A battery vacuum needs at least 900 Pa with its inlet closed, from an 8 W motor at 14,000 rpm; this is the bladed half of its fan wheel. Heights are above the floor, on the upright axis.

The motor's knurled 2 mm shaft comes from above and ends at 16 mm. The housing leaves a space nearly 60 mm across, from 13.8 to 24 mm high. A separate shroud ring, welded on top, has a 28 mm eye. Its underside lies at 21.8 mm out to a radius of 25 mm, and 0.5 mm lower beyond that. Seen from above, the wheel turns anticlockwise. The air is filtered and dry. Torque is 4 mN m, with 8 at worst. The yearly number is 20,000.

Pressure fixes the diameter. At 56 mm the tip runs at 41 m/s, and half of ρu² is 1.0 kPa. A 50 mm wheel would reach only 0.8 kPa. The hoop stress of about ρu², 1.9 MPa, is little for PA6, which also welds to a shroud of the same material.

Eleven vanes, 1.3 mm thick at the root, start just inside the eye and sweep back against the turn. They stand on a 1.2 mm back plate that clears the housing's floor by 0.8 mm. Everything draws straight out of a two-part mould. Beyond a radius of 25 mm the vanes are 0.5 mm lower, and this step centres the shroud for welding.

The hub's 1.94 mm bore grips the knurled shaft over nearly 8 mm. It is blind, and its floor at 16 mm sets the height when the wheel is pressed on.

The model, in CadQuery:

```python
"""Impeller."""

from math import atan2, cos, radians, sin, tan
import cadquery as cq

DRAFT = 1.0
LEAD_IN = 0.3  # chamfer at the mouth of a bore
SHAFT_SEAT = 1.94
IMPELLER_D = 56
VANES = 11
IMPELLER_Z = 14.6
SHROUD_Z = 21.8
FAN_SHAFT_Z = 16
SHROUD_STEP = (25, 0.5)


def stroke(path, bend, t, z, inset=0.0):
    """The outline at height z of a wall t thick along a path of three corners, rounded by bend to the right and drawn in by inset."""
    (x0, y0), (x1, y1), (x2, y2) = path
    a, b = atan2(y1 - y0, x1 - x0), atan2(y2 - y1, x2 - x1)
    middle = (a + b) / 2
    reach = bend * tan((a - b) / 2)

    def at(x, y, heading, along, left):
        return (x + along * cos(heading) - left * sin(heading), y + along * sin(heading) + left * cos(heading))

    centre = at(x1, y1, a, -reach, -bend)
    right, left = [
        (
            at(x0, y0, a, inset, off),
            at(x1, y1, a, -reach, off),
            at(*centre, middle, 0, bend + off),
            at(x1, y1, b, reach, off),
            at(x2, y2, b, -inset, off),
        )
        for off in (inset - t / 2, t / 2 - inset)
    ]
    return (
        cq.Workplane("XY", origin=(0, 0, z))
        .moveTo(*right[0])
        .lineTo(*right[1])
        .threePointArc(right[2], right[3])
        .lineTo(*right[4])
        .lineTo(*left[4])
        .lineTo(*left[3])
        .threePointArc(left[2], left[1])
        .lineTo(*left[0])
        .close()
        .val()
    )


r, plate = IMPELLER_D / 2, IMPELLER_Z + 1.2

impeller = (
    cq.Workplane("XZ")
    .polyline([(0, IMPELLER_Z), (r, IMPELLER_Z), (r, plate), (2.8, plate), (2.5, SHROUD_Z + 2), (0, SHROUD_Z + 2)])
    .close()
    .revolve(360, (0, 0), (0, 1))
    .edges("%CIRCLE")
    .edges(cq.selectors.RadiusNthSelector(1))
    .fillet(1.5)
)

# swept back from an anticlockwise turn
path = [(13.5, 0), (20.5, -3), (25, -11)]
vane = cq.Solid.makeLoft(
    [
        stroke(path, 20, 1.3, plate),
        stroke(path, 20, 1.3, SHROUD_Z, (SHROUD_Z - plate) * tan(radians(DRAFT))),
    ],
    True,
)
for k in range(VANES):
    impeller = impeller.union(cq.Workplane(obj=vane.rotate((0, 0, 0), (0, 0, 1), k * 360 / VANES)))

# centres the shroud for welding
step = (
    cq.Workplane("XY", origin=(0, 0, SHROUD_Z - SHROUD_STEP[1]))
    .circle(r)
    .circle(SHROUD_STEP[0])
    .extrude(SHROUD_STEP[1] + 1)
)
impeller = impeller.cut(step)

# pressed on until the knurled shaft meets the floor
bore = cq.Workplane("XY", origin=(0, 0, FAN_SHAFT_Z)).circle(SHAFT_SEAT / 2).extrude(SHROUD_Z + 3 - FAN_SHAFT_Z)
impeller = (
    impeller.cut(bore)
    .faces(">Z")
    .edges(cq.selectors.RadiusNthSelector(0))
    .chamfer(LEAD_IN)
)

result = impeller
```
